Each end of a rolled stainless drum shell, 1,042 mm inside, needs a rim to which a removable head is bolted and sealed. The head has a 949 mm spigot, 20 mm deep, and an O-ring groove from 1,010 to 1,024 mm across in the face that seats on the rim. The joint passes 2.2 kNm of torque and 2.1 kNm of bending that stands still while the drum turns; magnets end 30 mm inboard, and outside, the drum's lowest 150 mm or so runs in slurry. The drum is not machined after welding, which shrinks the rim's bore by an estimated 0.4 to 0.8 mm, and 120 rims are needed a year.

Since nothing is machined after welding, the ring must carry its finished bore in with it and allow for shrinkage. I mill it to 950 mm. After welding it should measure 949.2 to 949.6 mm, which still takes the 949 mm spigot and holds it within 0.3 mm of centre.

The outside is 1,041.6 mm, 0.2 mm of play a side in the shell. Stainless 304 welds to the shell without a change of metal, does not rust, and leaves the magnets' field alone.

Twenty-four M12 threads lie on a 990 mm circle, inside the O-ring, so the threads stay on the dry side, with sealing washers under the bolt heads. Bending adds only about 350 N to the worst bolt; the number is there to keep the seal pressed, one bolt every 130 mm. At 20 mm thick, the ring gives well over one diameter of thread.

It is laser cut with stock in the bore, milled, then drilled and tapped in a jig.

The part in FreeCAD (millimetres):

```python
"""End ring."""

import math

import FreeCAD as App
import Part
from FreeCAD import Vector

HEAVY = 20
SLIP = 0.2  # play a side where one piece is slid into another and welded
DRUM_R = 525
SHELL_T = 4
RING_BORE, RIM_R, RIM_BOLTS = 950, 495, 24
d = 2 * (DRUM_R - SHELL_T - SLIP)
bore = RING_BORE
t = HEAVY
holes = (RIM_R, RIM_BOLTS, 12)

ring = Part.makeCylinder(d / 2, t).cut(Part.makeCylinder(bore / 2, t))

bolt_holes = []
for i in range(holes[1]):
    a = math.radians(180 / holes[1] + i * 360 / holes[1])
    pos = Vector(holes[0] * math.cos(a), holes[0] * math.sin(a), 0)
    bolt_holes.append(Part.makeCylinder(holes[2] / 2, t, pos))

result = ring.cut(bolt_holes)
Part.show(result)
```
